- Carries two pumps, a flow meter and a terrain radar under a drone's spray tank.
- Datum: x and y from the craft's middle, front toward -y; z from the ground.
- Four bosses with M5 threads end at z = 181, at x = ±70, y = -20 and -84. They are 30 mm across.
- The pumps (340 g each) hang by M4 threads at x = ±94 and ±128, y = -100 and -54.
- The flow meter (220 g) has its back at y = -165, with M4 threads at x = ±30, z = 160. Two leads enter its back near x = 0, z = 164.
- The radar (110 g) looks down from in front of the pumps. Its top is at z = 140, with M4 threads at x = ±42, y = -214.
- Landings bring 3 g. Hosed down.
- 1,500 a year.

The four units sit at three levels and face different ways, but one sheet can reach them all. A flat plate of 280 x 140 mm takes the bosses and pumps. A strip 104 mm wide runs on from its front edge, turns down at y = -165 for the meter's back, and turns forward again at z = 140 as a shelf for the radar.

Meter and radar weigh 0.33 kg, or 10 N at 3 g, about 0.1 m in front of the nearest screws. That bends the plate at those screws with 1 N·m. A window takes out the plate's middle there, so only the 30 mm under each boss is counted, less the 5.5 mm holes: 49 mm in all. At 2 mm thickness its section modulus is 33 mm³, so the stress is 31 MPa, against a yield strength of about 160 MPa.

5052-H32 takes the two bends at 2 mm inside radius and stands up to wet spray. A laser cuts the outline and holes, so 1,500 a year need no press tool. A window of 104 x 84 mm between the bosses saves about 46 g. A 14 mm hole lets the leads through to the meter. The plate is tumbled, then anodised.

CAD program (FreeCAD, mm):

```python
"""Pump plate. Carries the pumps; its front turns down behind the flow meter, then forward as a shelf for the terrain radar."""

import FreeCAD as App
import Part
from FreeCAD import Vector

CLEAR = {3: 3.4, 4: 4.5, 5: 5.5}  # clearance holes
TANK_ROWS = [(193, 240, 220, 50), (250, 384, 300, 60), (310, 410, 332, 65), (343, 372, 318, 50)]  # 16 litres fill it to the roof
TANK_Z = TANK_ROWS[0][0]
TANK_PAD_H = 12
PLATE_SCREWS = (70, (-20, -84))
SHEET_T, SHEET_R = 2, 2  # 5052 brackets
PUMP_PLATE_Z = TANK_Z - TANK_PAD_H - SHEET_T
PUMP_PLATE_W, PUMP_PLATE_Y, HANGER_W, HANGER_BACK, SHELF_Z, SHELF_FRONT = 280, (-146, -6), 104, -165, 140, -222
PUMP_WINDOW, PUMP_WINDOW_Y = (104, 84, 12), -70
PUMP_X = 111
PUMP_FEET = (17, (-100, -54))
METER_SCREW_X = 30
METER_SCREW_Z = 160
METER_WAY = (14, 164)
RADAR_SCREW = (42, -214)
PY = Vector(0, 1, 0)
PZ = Vector(0, 0, 1)


def hole(at, way, d, depth):
    return Part.makeCylinder(d / 2, depth, Vector(*at), way)


PLATE_HOLES = [(side * PLATE_SCREWS[0], y) for y in PLATE_SCREWS[1] for side in (-1, 1)]
PUMP_HOLES = [(side * PUMP_X + x, y) for side in (-1, 1) for y in PUMP_FEET[1] for x in (-PUMP_FEET[0], PUMP_FEET[0])]


def rounded_sheet(width, depth, radius, y):
    """Flat sheet at the height of the plate, centred on x = 0 and the given y."""
    sheet = Part.makeBox(width, depth, SHEET_T, Vector(-width / 2, y - depth / 2, PUMP_PLATE_Z))
    return sheet.makeFillet(radius, [e for e in sheet.Edges if e.BoundBox.ZLength > SHEET_T / 2])


def bend(strip, corners, radius):
    """Rounds the edges along x that pass through the (y, z) corners."""
    edges = [
        e for e in strip.Edges
        if any(abs(e.CenterOfMass.y - y) < 0.01 and abs(e.CenterOfMass.z - z) < 0.01 for y, z in corners)
    ]
    return strip.makeFillet(radius, edges)


front, back = PUMP_PLATE_Y
plate = rounded_sheet(PUMP_PLATE_W, back - front, 10, (front + back) / 2)
plate = plate.cut(rounded_sheet(*PUMP_WINDOW, PUMP_WINDOW_Y))

hanger_front = HANGER_BACK + SHEET_T
plate_top, shelf_top = PUMP_PLATE_Z + SHEET_T, SHELF_Z + SHEET_T
outline = [
    (front, plate_top),
    (HANGER_BACK, plate_top),
    (HANGER_BACK, shelf_top),
    (SHELF_FRONT, shelf_top),
    (SHELF_FRONT, SHELF_Z),
    (hanger_front, SHELF_Z),
    (hanger_front, PUMP_PLATE_Z),
    (front, PUMP_PLATE_Z),
]
profile = Part.makePolygon([Vector(-HANGER_W / 2, y, z) for y, z in outline + outline[:1]])
strip = Part.Face(profile).extrude(Vector(HANGER_W, 0, 0))
strip = bend(strip, [(HANGER_BACK, shelf_top), (hanger_front, PUMP_PLATE_Z)], SHEET_R)
strip = bend(strip, [(HANGER_BACK, plate_top), (hanger_front, SHELF_Z)], SHEET_R + SHEET_T)
plate = plate.fuse(strip).removeSplitter()

holes = []
for x, y in PLATE_HOLES:
    holes.append(hole((x, y, PUMP_PLATE_Z), PZ, CLEAR[5], SHEET_T))
for x, y in PUMP_HOLES:
    holes.append(hole((x, y, PUMP_PLATE_Z), PZ, CLEAR[4], SHEET_T))
for side in (-1, 1):
    holes.append(hole((side * METER_SCREW_X, HANGER_BACK, METER_SCREW_Z), PY, CLEAR[4], SHEET_T))
    holes.append(hole((side * RADAR_SCREW[0], RADAR_SCREW[1], SHELF_Z), PZ, CLEAR[4], SHEET_T))
holes.append(hole((0, HANGER_BACK, METER_WAY[1]), PY, METER_WAY[0], SHEET_T))

result = plate.cut(holes)
Part.show(result)
```
